- Closes the gap between a robot figure's hollow right foot and the base it stands on, and looks like a shoe's sole.
- Datum: upright axis of the foot, on the base's top surface. The foot points 9 degrees outward.
- That surface is a disc 338 mm across, with its middle 124 mm inboard of the datum. The toe reaches past its edge.
- The foot's lower rim is 7.8 mm up. Its outline is 91 mm wide and 175 long, reaching 112 mm ahead of the axis; its wall is 2 mm.
- A steel flange, 80 mm across, stands 0.2 mm out of the surface, centred 2 mm inboard.
- Two screw heads, 9.5 mm across and 2.8 high, stand at 62 mm ahead and 9 outboard, and at 51 mm behind and 9 inboard, measured along and across the robot, not the foot.
- A leg tube and its cable rise through the middle.
- It carries only the foot's shell. Mops, shoes and cleaner reach it.
- Volume: 120.

The foot stands over a flange and two screw heads, so the sole is a ring that goes round them. The flange cuts into its inboard side only, so left and right soles differ. Sintered PA12 makes both hands without a mould, and black paint seals the surface against cleaner.

The ring fills the 7.8 mm between base and foot. It is widest at mid height, 2 mm proud of the foot's rim, and 1 mm proud at the joint, so a small mismatch there doesn't show as a step.

A lip rises 3 mm into the foot. It lies 0.6 mm inside the foot's wall, which leaves room for glue and for the scatter of two printed parts, and it is 2.4 mm thick.

Save under the toe, the inside is open, which lets tube and cable pass and saves powder. Where the ring comes near the flange, an 81 mm recess 2 mm deep clears it. Both screw heads stand in the opening, the rear one about 1.5 mm from its edge. So the sole rests on the base and nothing else.

The toe reaches up to 29 mm past the base's edge. With a plain ring, a crescent of the opening there, up to 24 mm wide, would let mop water into the hollow foot from below. So a floor 2 mm thick, flush with the sole's underside, closes the opening from 164 mm off the base's middle outward. That floor laps 5 mm over the base and clears flange and screw heads.

The model, in FreeCAD:

```python
"""Right sole, drawn in its place on the robot, which faces -y.

The origin is on the floor, midway between the robot's wheels. The foot's axis stands at x = -124, and the base's top surface lies at z = 203.22.
"""

import math
import FreeCAD as App
import Part
from FreeCAD import Vector

HEAVY = 7.94
PLATE_Z = 70
PLATE_T = 9.53
PLATE_TOP = PLATE_Z + PLATE_T
PILLAR_L = 108
DECK_Z = PLATE_TOP + PILLAR_L
DECK_TOP = DECK_Z + HEAVY
TOP_T = 3
TOP_SPACER_T = 4.75
TOP_Z = DECK_TOP + TOP_SPACER_T
TOP_HOLES = [(133, -62), (115, 51)]  # under the feet
LEG_X = 122
LEG_FLANGE_D = 80
PRINT_WALL = 2
GAP = 0.3
FOOT_X, FOOT_SPLAY = 124, 9  # the rows of foot and sole lie about this x, with the toes turned out
FOOT = (211, -45, 46, -112, 63, 3.6)
SOLE_Z = TOP_Z + TOP_T
TOP_R, SOLE_LAP = 169, 5  # the base's edge, and how far the floor under the toe laps over it
SOLE = [(SOLE_Z, -46, 46, -112, 63, 3.6), (207, -47, 48, -114, 65, 3.6), (211, -46, 47, -113, 64, 3.6)]


def ring_of(s, u0, u1, v0, v1, n):
    """Evenly spaced points on a rounded outline across the axis at s."""
    def spot(t):
        c, d = math.cos(t), math.sin(t)
        r = (abs(c) ** n + abs(d) ** n) ** (-1 / n)
        return Vector((u0 + u1 + (u1 - u0) * r * c) / 2, (v0 + v1 + (v1 - v0) * r * d) / 2, s)
    return [spot(k * math.pi / 10) for k in range(3, 23)]


def section(points):
    curve = Part.BSplineCurve()
    curve.interpolate(Points=points, PeriodicFlag=True, Parameters=[float(k) for k in range(len(points) + 1)])
    return Part.Wire([curve.toShape()])


def even(rows, count):
    """Rows at even steps, on curves that pass through the given ones and never overshoot them."""
    steps = [math.hypot(b[0] - a[0], max(abs(v - u) for u, v in zip(a[1:5], b[1:5]))) for a, b in zip(rows, rows[1:])]
    rates = [[(v - u) / h for u, v in zip(a, b)] for a, b, h in zip(rows, rows[1:], steps)]
    slopes = [rates[0], *([2 * p * q / (p + q) if p * q > 0 else 0 for p, q in zip(a, b)] for a, b in zip(rates, rates[1:])), rates[-1]]
    run = [sum(steps[:k]) for k in range(len(rows))]

    def row(s):
        k = min(sum(r <= s for r in run) - 1, len(steps) - 1)
        h, t = steps[k], (s - run[k]) / steps[k]
        return [(1 + 2 * t) * (1 - t) ** 2 * a + t * (1 - t) ** 2 * h * p + t * t * (3 - 2 * t) * b + t * t * (t - 1) * h * q for a, b, p, q in zip(rows[k], rows[k + 1], slopes[k], slopes[k + 1])]

    return [row(run[-1] * k / (count - 1)) for k in range(count)]


FOOT_PLANE = App.Placement(Vector(FOOT_X, 0, 0), App.Rotation(Vector(0, 0, 1), FOOT_SPLAY))


def body(rows):
    """A smooth solid through the rows."""
    wires = [section(ring_of(*row)) for row in even(rows, 5)]
    return Part.makeLoft(wires, True, False, False, 8).transformed(FOOT_PLANE.toMatrix())


def rod(x, y, z, d, length):
    return Part.makeCylinder(d / 2, length, Vector(x, y, z))


def make_left_sole():  # a ring over the leg's flange, with a lip that enters the foot and a floor under the toe
    z, x0, x1, y0, y1, n = FOOT

    def ring(inset, low, high):
        outline = section(ring_of(low, x0 + inset, x1 - inset, y0 + inset, y1 - inset, n))
        return Part.Face(outline).extrude(Vector(0, 0, high - low)).transformed(FOOT_PLANE.toMatrix())

    sole = body(SOLE)
    sole = sole.fuse(ring(PRINT_WALL + 2 * GAP, z - 1, z + 3)).removeSplitter()
    sole = sole.cut(ring(2 * PRINT_WALL + 1, SOLE_Z - 1, z + 6))
    toe_floor = ring(2 * PRINT_WALL, SOLE_Z, SOLE_Z + PRINT_WALL).cut(rod(0, 0, SOLE_Z - 1, 2 * (TOP_R - SOLE_LAP), PRINT_WALL + 2))
    sole = sole.fuse(toe_floor).removeSplitter()  # closes the toe where it overhangs the base
    sole = sole.cut(rod(LEG_X, 0, SOLE_Z, LEG_FLANGE_D + 1, 2))
    for x, y in TOP_HOLES:
        sole = sole.cut(rod(x, y, SOLE_Z, 12, 4))
    return sole.removeSplitter()


result = make_left_sole().mirror(Vector(0, 0, 0), Vector(1, 0, 0))
Part.show(result)
```
